Design the outer cover of the left hip drive of a walking exoskeleton. A hand hangs right beside it. We build 60 a year.

Datum: the hip axis and the housing's flat deck, heights outward. The deck is a disc of radius 50 round the axis, and runs on 82 wide to 118 above it. M3 screws come through it from behind at 53 up, 36 either side, and at 112 up, 34 either side. On it stand the gear, of radius 46.5 to +13 and 34 to +29, and the motor, centred 82 up, 67 square with its corners cut to radius 40 up to +6, and of radius 33 to +27. Belt, pulleys and screw heads reach +40, and no finger may get at them. The cover may stand out to +56.

The drive's leads leave rearward through a 20 mm grommet, 82 up, 53 behind and at +22. Above the deck a pelvic arm runs rearward, its outer face at -16. A 6 mm loom follows it and turns down about 90 behind the axis. An M8 screw with a 16 mm washer, 137 up and 7.5 behind, sits on a face at -6 and is adjusted from outside.

At 108° of flexion the thigh's fork, 71 wide and starting 62 from the axis, swings up in front. Over it lies the thigh's own cover, 92 wide, whose rounded end starts 56 from the axis.

A closed, curved shell with fittings inside would need a costly mould, and 60 a year don't pay for one. I have it sintered in PA12 and painted, with a 2 mm wall.

It follows the round housing below and sweeps back over the pelvic arm above. Its crown stands 46 outside the deck, clear of the tallest screw head. Four lugs stand on the deck, tied to the wall, and take M3 inserts, so the screws that hold the cover don't show.

The M8 screw is reached in a recess of 29 x 40, whose floor clears the plate by 0.3 and has a 17 mm hole for the washer. Two inner walls close the ways to the belt, one across the top of the housing and one along the rear. A collar holds the grommet, and a notch at the rear lets the loom turn down. The front edge is cut away where the fork arrives, with 4° to spare past the stop. A seam, 1.5 wide and 0.8 deep, runs down the front flank.

CAD program (build123d, mm):

```python
"""Left hip cover.

X runs up from the hip axis, Y forward, and Z outward along the axis; the housing's deck lies at Z = 24.
"""

import math
from bisect import bisect
from dataclasses import dataclass
from functools import cache
from itertools import accumulate
from build123d import *

HIP_RANGE = (-21, 108)
DECK_Z = 24
MOTOR_X = 82.1
HOUSING_HALF = 41
HOUSING_END = 118
LEAD_Z = 43.5
CHEEK_OUT = 35.4
CHANNEL_TOP = -61
WEB_TOP = 27
PANEL_GROMMET_Z = 56.5
RAIL_X = 137
DEPTH_Y = -7.5
HIP_PLATE_TOP = 18
COVER_T = 2
RIM_Z = 24.5
POST_D = 8
HIP_ROWS = [(-51, -51, 51, RIM_Z, 66.5, 2.5), (22, -52, 49, RIM_Z, 68.5, 2.7), (55, -53, 46, RIM_Z, 70, 3), (82, -54, 46, RIM_Z, 68, 3),
            (100, -62, 45, 16, 64, 3.2), (120, -76, 44, 9, 53, 3.4), (140, -89, 35, 9, 38, 3.4), (158, -99, 24, 9, 28, 3.4), (175, -102, 16, 9, 26, 3.4)]
KNUCKLE_ROOM = 4
HIP_SEAM, HIP_NOTCH = ((122, 6), (84, 52), 2, 0.8), (138, 163, -120, -76, 5)  # a seam from the recess down the front flank (ends, width along X, depth), and the notch that the loom turns down in
GROMMETS, GROMMET_D, GROMMET_GRIP = {"drive": (MOTOR_X, -53, LEAD_Z + 2.5), "link": (-88, -43, PANEL_GROMMET_Z)}, 20, 8
DRIVE_COLLAR = (2.7, 2.5)  # wall, and length behind the grip: it stands out of the cover, so that the leads have room to bend
UP = (0, 0, 1)
PITCH = {2.5: 0.45, 3: 0.5, 4: 0.7, 5: 0.8, 6: 1, 8: 1.25}
DRILL_POINTS = {"drill": 118, "tap": 140, "ream": 140}


def pairs(xs, y):
    return [(x, side * y) for x in xs for side in (1, -1)]


def level(points, z):
    return [(x, y, z) for x, y in points]


POD_BOLTS, SLEEVE_BOLTS = pairs([53], 36), pairs([112], 34)


@dataclass(frozen=True)
class Holes:
    """Like holes: their mouths, the way in, size and depth. kind: drill, flat, ream, tap, chamfer or seat (bored)."""
    at: list
    along: tuple
    d: float
    depth: float
    kind: str = "drill"
    blind: bool = False
    sink: float = 0  # diameter of the countersink or lead-in
    counterbore: tuple = ()

    @property
    def pitch(self):
        return PITCH[self.d] if self.kind == "tap" else 0

    @property
    def core(self):
        """A stock drill, which leaves a reamer 0.2 or 0.25."""
        if self.kind == "ream":
            return round(round(self.d, 1) - (0.25 if self.d > 13 else 0.2), 2)
        return round(self.d - self.pitch, 2)

    @property
    def drilled(self):
        return self.depth + (1 if self.kind == "ream" else 2 * self.pitch) * self.blind

    def profile(self):
        r, core = self.d / 2, self.core / 2
        mouth = [(self.sink / 2, 0), (r, self.sink / 2 - r)] if self.sink else [(r, 0)]
        if self.counterbore:
            mouth = [(self.counterbore[0] / 2, 0), (self.counterbore[0] / 2, self.counterbore[1]), (r, self.counterbore[1])]
        run_out = [(core, self.depth), (core, self.drilled)] if self.drilled > self.depth else []
        point = core / math.tan(math.radians(DRILL_POINTS[self.kind] / 2)) if self.blind and self.kind in DRILL_POINTS else 0
        return [(0, 0), *mouth, (r, self.depth), *run_out, (0, self.drilled + point)]


def turned(profile):
    """A solid of revolution about Z from (radius, z) corners."""
    with BuildPart() as part:
        with BuildSketch(Plane.XZ):
            with BuildLine():
                Polyline(*profile, close=True)
            make_face()
        revolve(axis=Axis.Z)
    return part.part


def ring(bore, outside, z0, z1):
    return turned([(bore / 2, z0), (outside / 2, z0), (outside / 2, z1), (bore / 2, z1)])


def drills(table):
    """What a table of holes takes away."""
    return [Plane(origin=at, z_dir=holes.along).location * turned(holes.profile()) for holes in table for at in holes.at]


def outline(corners):
    """A face through (x, y, corner radius)."""
    with BuildSketch() as sketch:
        with BuildLine():
            points = [c[:2] for c in corners]
            clockwise = sum(a[0] * b[1] - a[1] * b[0] for a, b in zip(points, points[1:] + points[:1])) < 0
            Polyline(*(points[::-1] if clockwise else points), close=True)
        make_face()
        for x, y, r in corners:
            if r:
                fillet(sketch.vertices().sort_by_distance((x, y, 0))[0], r)
    return sketch.sketch


def oblong(x0, x1, y0, y1, r=0):
    return outline([(x0, y0, r), (x1, y0, r), (x1, y1, r), (x0, y1, r)])


def slab(face, z0, z1, plane=Plane.XY):
    """A sketch extruded between two levels."""
    with BuildPart() as part:
        with BuildSketch(plane.offset(z0)):
            add(face)
        extrude(amount=z1 - z0)
    return part.part


def section(x, y0, y1, rim, crown, n):
    """An arch across X on the rim line. n: 2 is an ellipse, 3 full, 6 nearly square."""
    y, half, high = (y0 + y1) / 2, (y1 - y0) / 2, crown - rim
    turns = [k * math.pi / 400 for k in range(401)]
    fine = [Vector(x, y + half * math.copysign(abs(math.cos(t)) ** (2 / n), math.cos(t)), rim + high * (math.sin(t) ** (2 / n) if 0 < k < 400 else 0)) for k, t in enumerate(turns)]
    run = [0, *accumulate((b - a).length for a, b in zip(fine, fine[1:]))]
    spots = [(bisect(run, s := run[-1] * k / 14) - 1, s) for k in range(1, 14)]
    points = [fine[0], *(fine[i] + (fine[i + 1] - fine[i]) * ((s - run[i]) / (run[i + 1] - run[i])) for i, s in spots), fine[-1]]
    arch = Edge.make_spline(points, [Vector(0, 0, way * run[-1] / 14) for way in (1, -1)], parameters=list(range(15)), scale=False)
    return Wire([arch, Edge.make_line(fine[-1], fine[0])])


def closing(row, depth, how, slope=0):
    """Rows that close an end over depth: a "dome", or "flat" with an edge of that radius. Its crown runs out with the slope."""
    x, y0, y1, rim, crown, n = row
    y, rows = (y0 + y1) / 2, []
    for f in (0.12, 0.2, 0.3, 0.4, 0.5, 0.6, 0.7, 0.8, 0.87, 0.93, 0.97, 0.99, 1):
        size, edge = (f, 0) if how == "dome" else (1, abs(depth) * (1 - f))
        short = depth * math.sqrt(1 - f * f)
        rows.append((x + depth - short, y + (y0 - y) * size + edge, y + (y1 - y) * size - edge, rim, rim + (crown - slope * short - rim) * size - edge, n))
    return rows


def even(rows, count=30):
    """Rows at even steps, on curves that pass through the given ones and never overshoot them."""
    steps = [math.hypot(b[0] - a[0], max(abs(v - u) for u, v in zip(a[1:5], b[1:5]))) for a, b in zip(rows, rows[1:])]
    rates = [[(v - u) / h for u, v in zip(a, b)] for a, b, h in zip(rows, rows[1:], steps)]
    slopes = [rates[0], *([2 * p * q / (p + q) if p * q > 0 else 0 for p, q in zip(a, b)] for a, b in zip(rates, rates[1:])), rates[-1]]
    out = []
    for i in range(count):
        s, k = i * sum(steps) / (count - 1), 0
        while k < len(steps) - 1 and s > steps[k]:
            s, k = s - steps[k], k + 1
        t, h = s / steps[k], steps[k]
        out.append([(1 + 2 * t) * (1 - t) ** 2 * a + t * (1 - t) ** 2 * h * p + t * t * (3 - 2 * t) * b + t * t * (t - 1) * h * q for a, b, p, q in zip(rows[k], rows[k + 1], slopes[k], slopes[k + 1])])
    return out


def hull(rows, wall=0, start=None, end=None):
    """A smooth solid along X through the rows; with a wall, the room inside it, which runs past the rim and past open ends."""
    def inset(k, column):
        a, b = rows[max(k - 1, 0)], rows[min(k + 1, len(rows) - 1)]
        return wall * math.hypot(1, (b[column] - a[column]) / (b[0] - a[0]))
    laid = [(x, y0 + inset(k, 1), y1 - inset(k, 2), rim, crown - inset(k, 4), n) for k, (x, y0, y1, rim, crown, n) in enumerate(rows)]
    for way, how in ((1, start), (-1, end)):
        first, *rest = laid[::way]
        first = (first[0] + way * (wall if how else -bool(wall)), *first[1:])
        laid = ((closing(first, way * (how[0] - wall), *how[1:]) if how else [first]) + rest)[::way]
    return Solid.make_loft([section(x, y0, y1, rim - bool(wall), crown, n) for x, y0, y1, rim, crown, n in even(laid)])


def insert_holes(points, z):
    return drills([Holes(level(points, z), UP, 4, 8)])


def lugs(points, reach):
    """Bosses for M3 inserts that stand on a housing's deck and are tied to the cover's wall at Y = reach."""
    return [slab(oblong(x - POST_D / 2, x + POST_D / 2, *sorted((y - math.copysign(POST_D / 2, y), math.copysign(reach, y))), 3), DECK_Z, DECK_Z + 10) for x, y in points]


def shell(rows, fittings, **ends):
    """A hollow cover, with the fittings that stand inside it."""
    with BuildPart() as cover:
        add(hull(rows, **ends))
        add(hull(rows, COVER_T, **ends), mode=Mode.SUBTRACT)
        within = hull(rows, COVER_T / 2, **ends)
        add([fitting & within for fitting in fittings])
    return cover.part


def grommet_at(name, s=1):
    """Under a grommet's head, with Z outward."""
    x, y, z = GROMMETS[name]
    return Plane((x, s * y, z), UP, (0, -s, 0))


def cable_collar(seat, wall, inner, outer=0):
    """The seat of a grommet, whose lip catches behind it."""
    return seat.location * ring(0, GROMMET_D + 2 * wall, -GROMMET_GRIP - inner, outer)


def cable_window(seat):
    r, lip = GROMMET_D / 2, GROMMET_D / 2 + 1.2
    return seat.location * turned([(0, -GROMMET_GRIP - 3), (lip, -GROMMET_GRIP - 3), (lip, -GROMMET_GRIP), (r, -GROMMET_GRIP), (r, GROMMET_GRIP), (0, GROMMET_GRIP)])


POD_END = (51, "dome")


def knuckle_room(angle):
    """The notch in a drive's cover that the flexed joint's knuckle swings into."""
    return Rot(0, 0, angle + math.copysign(KNUCKLE_ROOM, angle)) * slab(oblong(-110, CHANNEL_TOP + 1, -CHEEK_OUT, CHEEK_OUT, 2), 0, WEB_TOP + 2.5)


def depth_recess(wall):
    """The hollow in the hip cover that the depth screw is reached in; with a wall, its outside."""
    return slab(oblong(RAIL_X - 16 - wall, RAIL_X + 13 + wall, DEPTH_Y - 13.5 - wall, DEPTH_Y + 26.5 + wall, 8 + wall), HIP_PLATE_TOP + 0.3 + COVER_T - wall, 70)


@cache
def make_left_hip_cover():
    ends, ((x0, y0), (x1, y1), width, depth) = dict(start=POD_END, end=(12, "dome")), HIP_SEAM
    with BuildPart() as cover:
        guards = [slab(oblong(HOUSING_END - 1, HOUSING_END + 1, -80, 60), DECK_Z, 80), slab(oblong(30, HOUSING_END, -80, 1 - HOUSING_HALF), RIM_Z, RIM_Z + COVER_T)]  # keep fingers from the belt
        add(shell(HIP_ROWS, lugs(POD_BOLTS + SLEEVE_BOLTS, 75) + guards + [depth_recess(COVER_T)], **ends))
        add(cable_collar(grommet_at("drive"), *DRIVE_COLLAR))
        add(insert_holes(POD_BOLTS + SLEEVE_BOLTS, DECK_Z), mode=Mode.SUBTRACT)
        add([depth_recess(0), Pos(RAIL_X, DEPTH_Y) * ring(0, 17, HIP_PLATE_TOP, DECK_Z), knuckle_room(-HIP_RANGE[1])], mode=Mode.SUBTRACT)
        add(cable_window(grommet_at("drive")), mode=Mode.SUBTRACT)
        add(slab(oblong(*HIP_NOTCH), 0, 60), mode=Mode.SUBTRACT)
        add(slab(outline([(x0, y0, 0), (x1, y1, 0), (x1 + width, y1, 0), (x0 + width, y0, 0)]), 0, 80) - hull(HIP_ROWS, depth, **ends), mode=Mode.SUBTRACT)
    return cover.part


result = make_left_hip_cover()
```
